A slender post, 32 mm in diameter, carries the lifting nut of our boring machine's table. It stands on the 6 mm deck of the base, 155 mm in front of the body's wall, and rises 246 mm. Design the bracket that steadies it and ties it to that wall.

The post carries 3.3 kN downward (340 kg x 9.81) and 7.1 N m of twist. Under the deck, two cross-walls run from front to back, 100 mm either side of the post's axis; between them the deck is unsupported.

Room: the deck ends 215 mm in front of the wall. When the table is at its lowest, a stop bar and its bolt heads come down to 116 mm above the deck, close to the wall. The bracket is lowered over the post during assembly. A separate flat plate will close its front and be cut to suit.

Chips and dust fall here. 150 a year.

The post needs a hold well above its foot, and the thin deck needs help between its cross-walls. A bridge of 6 mm S235 gives both: a flat top with two slanting legs, laser-cut, bent twice and welded to the post and the body's wall.

It is 100 mm high, which holds the post at about two fifths of its height and still keeps 16 mm below the level of the stop bar's bolts. The top is 96 mm wide. The legs spread to about 182 mm, so they come down some 6 mm inside the cross-walls, and whatever load they take reaches the deck beside its supports and not in the middle.

The bracket runs 194 mm forward from the wall. This leaves about 23 mm of plate in front of the post's hole and room for the closing plate before the deck's edge. The hole is 32.2 mm, enough to lower the bracket over the post and close enough to weld. It also stays over 20 mm clear of both bends, so folding doesn't pull it out of round.

The model, in OpenSCAD:

```openscad
// Pedestal.

$fn = 96;

WALL = 6;
WALL_BEND = 8;
PEDESTAL_FOOT = 184;
PEDESTAL_TOP = 96;
PEDESTAL_HIGH = 100;
PEDESTAL_DEPTH = 194;
SCREW_Y = -155;
COLUMN_D = 32;

foot = PEDESTAL_FOOT / 2 - 1.1;
top = PEDESTAL_TOP / 2;
foot_z = 2.5;
eps = 0.01;

function arc(centre, r, from, to, steps = 24) =
    [for (i = [0 : steps])
        let (a = from + (to - from) * i / steps)
        centre + r * [cos(a), sin(a)]];

// Right half of the bent sheet's section; both faces of the bend share a centre.
module half_section() {
    turn = atan2(PEDESTAL_HIGH - foot_z, foot - top);
    normal = 90 - turn;
    outer = WALL_BEND + WALL;
    centre = [top - outer * tan(turn / 2), PEDESTAL_HIGH - outer];

    polygon(concat(
        [[foot, foot_z]],
        arc(centre, outer, normal, 90),
        [[0, PEDESTAL_HIGH], [0, PEDESTAL_HIGH - WALL]],
        arc(centre, WALL_BEND, 90, normal),
        [[foot, foot_z] - WALL * [cos(normal), sin(normal)]]
    ));
}

module section() {
    half_section();
    mirror([1, 0]) half_section();
}

difference() {
    rotate([90, 0, 0])
        linear_extrude(PEDESTAL_DEPTH)
            section();

    translate([0, SCREW_Y, PEDESTAL_HIGH - WALL - eps])
        cylinder(d = COLUMN_D + 0.2, h = WALL + 2 * eps);
}
```
